- Lines the centre of a hollow robot joint and turns with its output, between the leads inside and the motor's shaft outside.
- Datum: the rear face of the output flange. Distances run to the rear.
- In front: the flange's bore, 26.95 mm, 12 deep. The tube must stay fast in it.
- 0 to 4: the gear cup's floor, bore 27, which the tube centres.
- 28 to 32: a lip seal for a 25 mm shaft, turning round the tube at 2400 rpm, with gear grease in front of it.
- 32 to 111.5: the motor's shaft, bore 26.
- 114.1 to 117.6: an encoder ring, bore 24, set against a stop and held by an M2 set screw in its rim.
- Three leads, up to 3 mm thick, twist inside by a full turn each way and need at least 20 mm.
- 300 a year.

The seal decides the material. At 2400 rpm its lip rubs at π x 0.025 x 40 = 3.1 m/s, which would groove a soft tube. C45 can be hardened along that land and then ground. Drawn tube is the stock, so little has to be bored out.

The front pilot is 26.99 mm. It presses into the flange by 0.04 and slides into the cup's bore with 0.01 to spare, so one ground diameter holds the tube and centres the cup.

Behind it the stem is 25 mm, which runs 0.5 mm clear of the motor's shaft all round. A bore of 22 leaves a 1.5 mm wall and gives the leads room to lie in a wave. At the rear the tube steps down to 23.98, and the encoder ring stops against that 0.5 mm shoulder. The seal goes on over this end, so a fitting sleeve must lead its lip past the shoulder's sharp edge.

The part in CadQuery (millimetres):

```python
"""Cable tube 32. Turns with the output: it centres the cup, shields the cables, is the land of the rotor's seal, and carries the output encoder's ring against a shoulder.

z = 0 lies 31 in front of the brief's datum, and the rear is toward -z."""

import cadquery as cq

SLIP = 0.04  # off the shaft, where a spigot slides home or is glued
FIT = 0.01  # off a spigot that centres part of a gear, and on a seat in which a bearing slides
BREAK = 0.3  # lead-in chamfer where a narrow face must bear

SHOULDER = 1.0
BEARING_LIP = 1.5
WINDING_GAP = 1.0
TUBE_PILOT = 12.0
CASE_SPIGOT = 1.5
BRAKE_GAP = 0.5
RING_T = 3.5
RING_GAP = 0.5
BOARD_T = 1.6

wall = 10  # the housing's front wall
roller = ("RB5013", 50, 80, 13, 64)  # crossed roller bearing: name, bore, outside, width, roller circle
lip = 8  # from that bearing to the cup
cup = (81, 42, 52, 4)  # flexspline: outside, length, boss, floor
plate = 9.5  # the bearing plate's thickness
bearing = ("6806", 30, 42, 7)  # the rotor's two: name, bore, outside, width
stator = (90, 56, 28, 16)  # outside, bore, length over the windings, stack
brake = (1.6, 8, 68, 16)  # N m, W, outside, length

z_roller = -wall
z_lip = z_roller - roller[3]
z_cup = z_lip - lip
z_web = z_cup - cup[1]
z_case = z_web - plate
z_motor = z_case - CASE_SPIGOT
z_stator = z_motor - WINDING_GAP
z_rear = z_stator - stator[2] - WINDING_GAP
z_brake = z_rear - bearing[3] - BEARING_LIP
z_reader = z_brake - brake[3] - BRAKE_GAP - RING_T - RING_GAP
z_output_ring = z_reader - BOARD_T - RING_GAP

shaft_d = bearing[1]
tube_d = shaft_d - 5
tube_bore = tube_d - 3
pilot_d = tube_d + 2 * SHOULDER
output_ring_bore = tube_d - SHOULDER

front, floor, rear = z_cup + TUBE_PILOT, z_cup - cup[3], z_output_ring - RING_T

pilot = (
    cq.Workplane("XY", origin=(0, 0, floor))
    .circle((pilot_d - FIT) / 2)
    .extrude(front - floor)
    .edges("%CIRCLE")
    .chamfer(BREAK)
)
stem = (
    cq.Workplane("XY", origin=(0, 0, z_output_ring))
    .circle(tube_d / 2)
    .extrude(floor - z_output_ring)
)
ring_seat = (
    cq.Workplane("XY", origin=(0, 0, rear))
    .circle((output_ring_bore - SLIP / 2) / 2)
    .extrude(z_output_ring - rear)
    .faces("<Z")
    .edges()
    .chamfer(BREAK)
)
bore = (
    cq.Workplane("XY", origin=(0, 0, rear - 1))
    .circle(tube_bore / 2)
    .extrude(front - rear + 2)
)

result = pilot.union(stem).union(ring_seat).cut(bore)
```
